An arm that holds two nozzles over a spinning wafer. Datum: the tilt axis; x upward, z outward along the arm.

- Root: a pocket 8 mm deep, from x 12 to 25 and up to z 37, with M3 threads at x 17.5, z 22 and 32. Screw heads must lie flush.
- Spray nozzle on the rear face at x -14, z 137; stream nozzle on the front face at x 5.1, z 126. Each has an oblong spigot, 5.96 × 8.96 mm and 7.6 mm long, and is held by an M4 screw with washer from the other face.
- All jets point down and 30 degrees outward. The spray spigot's long side lies square to its jets, the stream spigot's 20 degrees from z.
- A sheet guard needs M3 threads from above at z 44 and 58.
- Load at the spray nozzle, if the arm catches: 17 N along x, or 60 N along the tilt axis. Nozzles must aim within 1 degree.
- Alkaline developer drips on it. 100 a year.

Developer attacks aluminium, so the arm is 316 stainless. Its outline lies in one plane, so it is laser-cut from 8 mm plate. The slots and the root's screw holes are then milled in one set-up, so that both nozzles are aimed from the same seats.

The straight part is 10 mm wide, from x 15 to 25. At z 86 it bends down by 20 degrees and ends in a 12 mm wide hook, which puts the spray nozzle lowest.

The slots are 6 × 9 mm. Their 0.04 mm of play on 3 mm flats lets a nozzle turn 0.8 degrees. The root's screws have 0.4 mm of play in their holes and would let the arm turn up to 1 degree more, which is too much. So the foot's edge at x 12 lies against a stop for the milling, and is pressed against the pocket's side while the screws are tightened. The spigots end 0.4 mm inside the plate, so the screws clamp on the arm. The neck keeps 2 mm beside its slot, the head 1.5 mm.

The weakest section is at the upper screw, where 7 × 8 mm is left: 60 × 105 = 6,300 N·mm, or 84 MPa.

CAD program (FreeCAD, mm):

```python
"""Arm. It lies flat here: x is the brief's x, y is the brief's z. The rear face is at z = 0, the front face at z = 8."""

import math
import FreeCAD as App
import Part
from FreeCAD import Vector

PIVOT_W = 22
WEDGE_TOE = -6
WEDGE_LIP = 13
WEDGE_HEEL = 22
WEDGE_TOP = 37
ARM_IN, ARM_OUT, ARM_T, ARM_KNEE, ARM_BEND, ARM_FILLET = 15, 25, 8, 86, 20, 2
REBATE_X, ARM_SCREW_X, ARM_SCREW_Z = 12, 17.5, (22, 32)
HEAD_X, HEAD_Z, HEAD_R = -14, 137, 6
GUARD_SCREW_Z = (44, 58)
SPRAY_SLANT = 30  # all jets lean so far away from the arm's root, and meet the wafer on one line along the tilt axis
KEY_W = 6
KEY_L = 9
CLEAR = {3: 3.4, 4: 4.5}
X, Y, Z = Vector(1, 0, 0), Vector(0, 1, 0), Vector(0, 0, 1)


def clearance(m, at, along, depth, sink=0):
    hole = Part.makeCylinder(CLEAR[m] / 2, depth, at, along)
    if sink:
        hole = hole.fuse(Part.makeCylinder(m, sink, at, along))
    return hole


def tapped(m, at, along, depth):
    return Part.makeCylinder(m / 2, depth, at, along)


def oblong(centre, along, width, stretch):
    """A circle drawn out by so much along a direction in the XY plane."""
    step, side = along * (stretch / 2), Z.cross(along) * (width / 2)
    tip = along * (stretch / 2 + width / 2)
    a, b = centre - step - side, centre + step - side
    c, d = centre + step + side, centre - step + side
    return Part.Face(Part.Wire([
        Part.LineSegment(a, b).toShape(),
        Part.Arc(b, centre + tip, c).toShape(),
        Part.LineSegment(c, d).toShape(),
        Part.Arc(d, centre - tip, a).toShape(),
    ]))


HEAD = Vector(HEAD_X, HEAD_Z, 0)
SPRAY = App.Rotation(Z, -SPRAY_SLANT).multVec(X) * -1
NECK = App.Rotation(Z, ARM_BEND).multVec(Y)
KNEE = Vector((ARM_IN + ARM_OUT) / 2, ARM_KNEE - (ARM_OUT - ARM_IN) / 2 * math.tan(math.radians(ARM_BEND / 2)), 0)
THROAT = KNEE + NECK * ((HEAD - KNEE).cross(SPRAY).z / NECK.cross(SPRAY).z)  # where the line of the jets crosses the neck
NOZZLE_SEATS = [(HEAD, Z.cross(SPRAY)), (THROAT, NECK)]  # centre and long direction of each key slot
ARM_FACE_HOLES = [clearance(3, Vector(ARM_SCREW_X, z, ARM_T), -Z, ARM_T, 3.3) for z in ARM_SCREW_Z]
ARM_GUARD_HOLES = [tapped(3, Vector(ARM_OUT, z, ARM_T / 2), -X, ARM_OUT - ARM_IN) for z in GUARD_SCREW_Z]


def arm_blank():
    lean = math.tan(math.radians(ARM_BEND))
    inner_knee = ARM_KNEE - (ARM_OUT - ARM_IN) * math.tan(math.radians(ARM_BEND / 2))
    top, under = HEAD_Z + HEAD_R, HEAD_Z - HEAD_R
    throat = Vector(ARM_IN - (under - inner_knee) * lean, under, 0)
    knee = Vector(ARM_IN, inner_knee, 0)

    # the foot lies flush in the bracket
    foot_low = PIVOT_W / 2 + (REBATE_X - PIVOT_W / 2) * (WEDGE_HEEL - PIVOT_W / 2) / (ARM_OUT - PIVOT_W / 2)
    foot_high = WEDGE_TOP - (ARM_IN - REBATE_X) * (WEDGE_TOP - WEDGE_LIP) / (ARM_IN - WEDGE_TOE)

    head_top, head_under = Vector(HEAD_X, top, 0), Vector(HEAD_X, under, 0)
    sides = Part.makePolygon([
        head_under,
        throat,
        knee,
        Vector(ARM_IN, WEDGE_TOP, 0),
        Vector(REBATE_X, foot_high, 0),
        Vector(REBATE_X, foot_low, 0),
        Vector(ARM_OUT, WEDGE_HEEL, 0),
        Vector(ARM_OUT, ARM_KNEE, 0),
        Vector(ARM_OUT - (top - ARM_KNEE) * lean, top, 0),
        head_top,
    ])
    head = Part.Arc(head_top, HEAD - X * HEAD_R, head_under).toShape()
    blank = Part.Face(Part.Wire(sides.Edges + [head])).extrude(Z * ARM_T)

    corners = [corner + Z * (ARM_T / 2) for corner in (throat, knee)]
    edges = [e for e in blank.Edges if any((e.CenterOfMass - corner).Length < 0.01 for corner in corners)]
    return blank.makeFillet(ARM_FILLET, edges)


arm = arm_blank()
for centre, along in NOZZLE_SEATS:
    arm = arm.cut(oblong(centre, along, KEY_W, KEY_L - KEY_W).extrude(Z * ARM_T))
for hole in ARM_FACE_HOLES + ARM_GUARD_HOLES:
    arm = arm.cut(hole)

result = arm
Part.show(result)
```
